Each eyepiece housing of a stereo microscope swings a few degrees on a fixed aluminium bridge, and the light, up to 19 mm across, comes up through its pivot; 5,000 pivots are needed a year. Measured up from the bridge's face, the housing's aluminium sole is 3 mm thick with a 23 mm bore, and on it lies a wave washer of 29.6 x 24.7 mm that needs 1.5 mm of height to press with 45 N and let the housing stay where a hand leaves it. The bridge has an M22 x 0.5 thread but is only 3.3 mm thick on its thin side, with a sliding mirror 0.5 mm below, and above the sole a mirror block leaves a space 31 mm across up to 6.3 mm; the sole must not lift, and the greased joint works at 10 to 40 C.

The pivot has to be a thin tube, since light fills its middle. I turn it from brass C360, which runs well against the aluminium sole, where aluminium on aluminium could gall.

The journal is 22.96 mm in the 23 mm bore. A step to 24.5 mm follows at 3.05 mm, just above the 3 mm sole, so a pull on the eyepiece can lift the housing only 0.05 mm, whatever the washer does. The same step centres the washer. A flange 30 mm across covers it from 4.5 mm up, which leaves the washer its 1.5 mm, and ends at 5.7 mm, 0.6 mm below the mirror block.

Below the face, relief and thread together are 3.3 mm long, so the end stays clear of the sliding mirror. The 19 mm bore leaves 1.1 mm of wall at the relief. Two small holes in the flange take a pin spanner, because there is no room for a hexagon.

CAD program (FreeCAD, mm):

```python
"""Pivot bush."""

import FreeCAD as App
import Part
from FreeCAD import Vector

SIDES = (1, -1)  # toward +Y, toward -Y


def broken(outer, inner, edge=0.3):
    """A turned profile, as (diameter, height) up the outside and up the bore, with its square ends chamfered."""
    def chamfered(chain, step):
        (d0, z0), (d1, z1) = chain[0], chain[-1]
        foot = [(d0 + step, z0), (d0, z0 + edge)]
        head = [(d1, z1 - edge), (d1 + step, z1)]
        return [*foot, *chain[1:-1], *head]
    return chamfered(outer, -2 * edge), chamfered(inner, 2 * edge)


SOLE_T = 3
PIVOT = broken([(22, -3.3), (22, -1), (21.2, -1), (21.2, 0), (22.96, 0), (22.96, SOLE_T + 0.05), (24.5, SOLE_T + 0.05), (24.5, 4.5), (30, 4.5), (30, 5.7)], [(19, -3.3), (19, 5.7)])  # its step keeps the sole from lifting


def turned(outer, inner):
    points = [Vector(d / 2, 0, z) for d, z in (*outer, *inner[::-1])]
    profile = Part.Face(Part.makePolygon(points + points[:1]))
    return Part.makeSolid(profile.revolve(Vector(0, 0, 0), Vector(0, 0, 1), 360))


def hole_form(place, d, depth):
    """It ends in the drill's point."""
    return turned([(d, 0.6), (d, -depth)], [(0, 0.6), (0, -depth - 0.3 * d)]).translated(place)


PIVOT_HOLES = [hole_form(Vector(0, s * 11.2, 5.7), 1.5, 1) for s in SIDES]  # for a pin spanner
blank = turned(*PIVOT)

result = blank.cut(PIVOT_HOLES)
Part.show(result)
```
